Fingers must be kept off a 72 mm cooling fan in the open end of a pump's drum, while its air still gets in; the cover has to go on without tools and come off for service. Measured from the drum's end face inward, the mouth is 79 mm wide, narrowing to 78.6 mm at a groove of 80.8 mm diameter that lies 8 to 10.5 mm deep; the fan starts at 3.2 mm and the shaft's tip at 0.5 mm. Above the mouth the end face has a gap, about 18 to 19 mm wide, up to 54 mm from the shaft's axis, which must be barred too. There are 14 mm of room outside, and 40,000 are needed a year.

The cover snaps in, so it is moulded in unfilled PA6, which bends further than a glass-filled grade. Four hooks, 1.3 mm thick, reach into the groove. Going in, each bends about 1 mm over 8.25 mm: 1.5 × 1.3 × 1.0 / 8.25² = 2.9% strain. The barbs have a 20° ramp that bears on the groove's edge and draws the cover home without rattle. Notches above the hooks let the moulding tool form the barbs, and give a place to lever the cover out.

A 78.8 mm pilot, in four arcs between the hooks, centres it. The grille has openings 5.8 mm wide between 2 mm bars and a 9 mm hole in the middle, all too narrow for a finger, and is domed 5 mm outward, so its underside clears the shaft's tip by 2.5 mm. A tongue 17 mm wide closes the gap above, with two small openings for air.

The model, in FreeCAD:

```python
"""Fan guard. A pilot centres it in the drum's mouth and four hooks hold it; it is levered out at the notches. Its tongue bars the gap above the mouth.
z = 0 is the drum's end face and +z points outward, so depths in the drum are negative; +y points up, to the gap."""

from math import radians, tan

import FreeCAD as App
import Part
from FreeCAD import Vector

CRANK_ROOM_D = 79
DECK_Z = 54
ROD_GATE_W = 19
GUARD_D, GUARD_LIP, GUARD_FLAT_R, GUARD_H, TONGUE_T = 81, 1, 27.5, 5, 1.8
GRILLE_R, GRILLE_GAP, GRILLE_BAR, GRILLE_T = 4.5, 5.8, 2, 3
PILOT_D, PILOT_T, PILOT_L, PILOT_GAP = CRANK_ROOM_D - 0.2, 1.4, 2.5, 13
HOOK_R, HOOK_T, HOOK_L, HOOK_BARB, HOOK_RAMP = 39.2, 1.3, 10.5, 1.1, 20
CATCH_AT = 8
HOOK_AT = CATCH_AT - 0.15  # the barb's ramp bears on the groove's edge and draws the guard home
BARB_AT = HOOK_AT + HOOK_BARB * tan(radians(HOOK_RAMP))

ORIGIN, Z_AXIS = Vector(0, 0, 0), Vector(0, 0, 1)


def spun(*outline, seam=0):
    """A round body from (radius, height) corners, about the Z axis, with its seam at the given angle."""
    corners = [Vector(radius, 0, height) for radius, height in outline]
    profile = Part.Face(Part.makePolygon(corners + corners[:1]))
    return profile.revolve(ORIGIN, Z_AXIS, 360).rotated(ORIGIN, Z_AXIS, seam)


def ring(bore, d, start, end):
    base = Vector(0, 0, start)
    return Part.makeCylinder(d / 2, end - start, base).cut(Part.makeCylinder(bore / 2, end - start, base))


def bar(width, height, turn):
    """A bar across the guard, centred on the origin and turned about the Z axis."""
    box = Part.makeBox(GUARD_D, width, height, Vector(-GUARD_D / 2, -width / 2, -height / 2))
    return box.rotated(ORIGIN, Z_AXIS, turn)


def upright_edges(shape):
    return [e for e in shape.Edges if abs(e.tangentAt(e.FirstParameter).z) > 0.99]


def rounded_plate(x, y, width, length, corner):
    """A plate as thick as the tongue, centred on (x, y), with its top at z = 0."""
    plate = Part.makeBox(width, length, TONGUE_T, Vector(x - width / 2, y - length / 2, -TONGUE_T))
    return plate.makeFillet(corner, upright_edges(plate))


def hook_strips():
    """Two crossed, tapered strips: the guard's hooks, and the notches over them, lie in these."""
    outline = [(4, GUARD_H), (-4, GUARD_H), (-2.5, -HOOK_L), (2.5, -HOOK_L), (4, GUARD_H)]
    profile = Part.Face(Part.makePolygon([Vector(x, -GUARD_D, z) for x, z in outline]))
    strip = profile.extrude(Vector(0, 2 * GUARD_D, 0))
    return strip.rotated(ORIGIN, Z_AXIS, 45).fuse(strip.rotated(ORIGIN, Z_AXIS, -45))


def guard_hollow():
    """The room under the grille, which clears the fan and the shaft's end."""
    return spun((0, 0), (HOOK_R - 2.5, 0), (GUARD_FLAT_R, GUARD_H - GRILLE_T), (0, GUARD_H - GRILLE_T))


r, strips, pilot = HOOK_R - 0.1, hook_strips(), PILOT_D / 2

hooks = spun(
    (r - HOOK_T, 0),
    (r, 0),
    (HOOK_R, -HOOK_AT),
    (HOOK_R + HOOK_BARB, -BARB_AT),
    (HOOK_R + HOOK_BARB - 0.02, -BARB_AT - 0.4),
    (r - 0.1, -HOOK_L),
    (r - HOOK_T + 0.2, -HOOK_L),
).common(strips)

# the seam falls in a gap between the arcs
arcs = spun(
    (pilot - PILOT_T, 0),
    (pilot, 0),
    (pilot - 0.06, -PILOT_L),
    (pilot - PILOT_T + 0.1, -PILOT_L),
    seam=45,
)
end_edges = [e for e in arcs.Edges if abs(e.CenterOfMass.z + PILOT_L) < 0.01]
arcs = arcs.makeFillet(0.5, [max(end_edges, key=lambda e: e.Length)])
for turn in (45, 135):
    arcs = arcs.cut(bar(PILOT_GAP, 2 * PILOT_L, turn))

rings = []
for n in range(4, 0, -1):
    rim = GRILLE_R + n * (GRILLE_GAP + GRILLE_BAR)
    rings.append(ring(2 * (rim - GRILLE_GAP), 2 * rim, 0, GUARD_H))
openings = Part.makeCompound(rings)
for turn in (0, 45, 90, 135):
    openings = openings.cut(bar(GRILLE_BAR, 3 * GUARD_H, turn))
openings = openings.makeFillet(0.8, upright_edges(openings))

tongue = rounded_plate(0, (DECK_Z - 1) / 2, ROD_GATE_W - 2, DECK_Z - 1, 2)
tongue = tongue.cut(Part.makeCylinder(r - 2, TONGUE_T, Vector(0, 0, -TONGUE_T)))
for x in (-7.4 / 2, 7.4 / 2):
    tongue = tongue.cut(rounded_plate(x, DECK_Z - 7.5, 5.4, 9, 1))

# the lip's seam falls in a notch
guard = spun(
    (GRILLE_R, 0),
    (GUARD_D / 2, 0),
    (GUARD_D / 2 - 0.1, GUARD_LIP),
    (GUARD_FLAT_R, GUARD_H),
    (GRILLE_R, GUARD_H),
    seam=45,
)
guard = guard.cut(guard_hollow())
guard = guard.cut(strips.common(ring(2 * r, 2 * GUARD_D, 0, GUARD_H)))
guard = guard.fuse(hooks).fuse(arcs)
guard = guard.cut(openings)
guard = guard.fuse(tongue)

result = guard.removeSplitter()
Part.show(result)
```
